This tank holds about 20 ml of culture medium, in which a small robot is driven by pulses and filmed through the front wall. Datum: centre of the bath, at the lid's seat; y to the back.

- The lid rests on the side and back walls. Its spigot is 43.5 mm wide, reaches y = 15.75, has back corners of 4.25 mm radius and goes 1.5 mm down.
- Two M2.5 lid screws at x = ±21.5, y = 18 reach 6.3 mm into the tank.
- Two electrodes, 3 x 10 mm, centred at x = ±18.5, hang 18.5 mm down and must clear the floor.
- Medium 14.5 mm deep stays in at 10° of tilt.
- A plug is pushed down with 30 N at x = -10, y = 16.5. Its lead must be tied to the tank.
- Steamed at 121 °C; at most 20 g.
- The workshop can't make leak-tight joints in clear materials. 50 a year.

Steam rules out acrylic, and glass with these walls would weigh about 29 g. Polycarbonate bears the heat at about 16 g. Milling it from one block avoids any seam, and polishing makes it clear for the camera.

The bath is 44 x 32 mm, which gives the lid's spigot 0.25 mm of play, and 20 mm deep, which leaves 1.5 mm under the electrodes. Above the medium stand 5.5 mm of wall; a 10° tilt raises it by 4.5 mm in the worst corner. Inside corners of 4.5 mm let a stout cutter reach the floor.

Walls are 2.5 mm thick. Two back posts take the lid screws, with 7.5 mm of thread for the 6.3 mm that enters.

A channel 13 mm wide leaves two feet, and the plug's push lands over one of them. A ledge along the back has a 3.5 mm eye for the lead, open to the channel below so that a tie can pass. The price is a floor only 1 mm thick over the channel.

The part in OpenSCAD (millimetres):

```openscad
// Tank. Its underside lies at z = 0, and the brief's datum, at the lid's seat, at z = RIM.

$fn = 96;
eps = 0.01;

BATH_L = 44; BATH_W = 32; BATH_R = 4.5;  // inside
WALL = 2.5; RIM = 22.5;  // the rim keeps the medium in at a tilt of 10 degrees, and the lid clear of its meniscus
FLOOR = 2.5; FOOT_H = 1.5; FOOT_GAP = 13; FOOT_R = 0.5;
TANK_L = BATH_L + 2 * WALL; TANK_W = BATH_W + 2 * WALL; TANK_R = BATH_R + WALL;
BOSS_R = 3; BOSS_Y = 18; BOSS_BLEND = 4.5;  // a post in each back corner takes a lid screw
BOSS_X = TANK_L / 2 - BOSS_R;
HEEL_Y = 24; HEEL_H = 3.5;  // a ledge along the back
EYE_D = 3.5; EYE_Y = 20.5;  // the generator's lead is tied to the ledge here, so that a tug reaches neither plug nor lid
EDGE = 0.3;  // chamfers and lead-ins
LID_SCREW_D = 2.5;
LID_SCREW_PITCH = 0.45;
THREAD_DEPTH = 7.5; DRILL_DEPTH = 9;  // in the tank's posts
LID_SCREWS = [for (side = [-1, 1]) [side * BOSS_X, BOSS_Y]];

// An outline's arcs as [x, y, radius, from, to], from those of its right half.
// A hollow arc has a negative radius; the angles are those of the outward normal.
function mirrored(right) = concat(right, [
    for (i = [len(right) - 1:-1:0]) let (a = right[i])
        [-a[0], a[1], a[2], 180 - a[4], 180 - a[3]]
]);

function rounded(arcs, inset = 0) = [
    for (a = arcs)
        let (n = ceil(abs(a[4] - a[3]) * $fn / 360))
        for (i = [0:n])
            let (t = a[3] + (a[4] - a[3]) * i / n)
            [a[0] + (a[2] - inset) * cos(t), a[1] + (a[2] - inset) * sin(t)]
];

front_corner = [TANK_L / 2 - TANK_R, -TANK_W / 2 + TANK_R, TANK_R, -90, 0];

heel_arcs = mirrored([front_corner, [BOSS_X, HEEL_Y - BOSS_R, BOSS_R, 0, 90]]);

// Each post runs into the back wall at 45 degrees.
blend_y = TANK_W / 2 + BOSS_BLEND;
blend_x = BOSS_X + blend_y - BOSS_Y - (BOSS_R + BOSS_BLEND) * sqrt(2);
wall_arcs = mirrored([
    front_corner,
    [BOSS_X, BOSS_Y, BOSS_R, 0, 135],
    [blend_x, blend_y, -BOSS_BLEND, 135, 90]
]);

bath_arcs = mirrored([
    [BATH_L / 2 - BATH_R, -BATH_W / 2 + BATH_R, BATH_R, -90, 0],
    [BATH_L / 2 - BATH_R, BATH_W / 2 - BATH_R, BATH_R, 0, 90]
]);

// A solid through an outline's levels, each [inset, z], from the bottom up.
module loft(arcs, levels) {
    n = len(rounded(arcs));
    top = len(levels) - 1;
    polyhedron(
        points = [for (l = levels) for (p = rounded(arcs, l[0])) [p[0], p[1], l[1]]],
        faces = concat(
            [[for (j = [0:n - 1]) j]],
            [[for (j = [n - 1:-1:0]) top * n + j]],
            [for (i = [0:top - 1]) for (j = [0:n - 1])
                [i * n + j, (i + 1) * n + j, (i + 1) * n + (j + 1) % n]],
            [for (i = [0:top - 1]) for (j = [0:n - 1])
                [i * n + j, (i + 1) * n + (j + 1) % n, i * n + (j + 1) % n]]
        ),
        convexity = 6
    );
}

// A hole down from z = 0.
module hole(d, depth) {
    translate([0, 0, -depth]) cylinder(d = d, h = depth + eps);
}

difference() {
    union() {
        loft(wall_arcs, [[0, FLOOR], [0, RIM - EDGE], [EDGE, RIM]]);
        loft(heel_arcs, [[EDGE, 0], [0, EDGE], [0, HEEL_H]]);
    }
    loft(bath_arcs, [[0, FLOOR], [0, RIM - EDGE], [-EDGE - eps, RIM + eps]]);

    // between the feet
    rotate([90, 0, 0])
        linear_extrude(2 * (HEEL_Y + eps), center = true)
            offset(r = FOOT_R) offset(delta = -FOOT_R)
                square([FOOT_GAP, 2 * FOOT_H], center = true);

    translate([0, EYE_Y, HEEL_H]) hole(EYE_D, HEEL_H + eps);

    for (p = LID_SCREWS) translate([p[0], p[1], RIM]) {
        hole(LID_SCREW_D, THREAD_DEPTH);
        hole(LID_SCREW_D - LID_SCREW_PITCH, DRILL_DEPTH);
    }
}
```
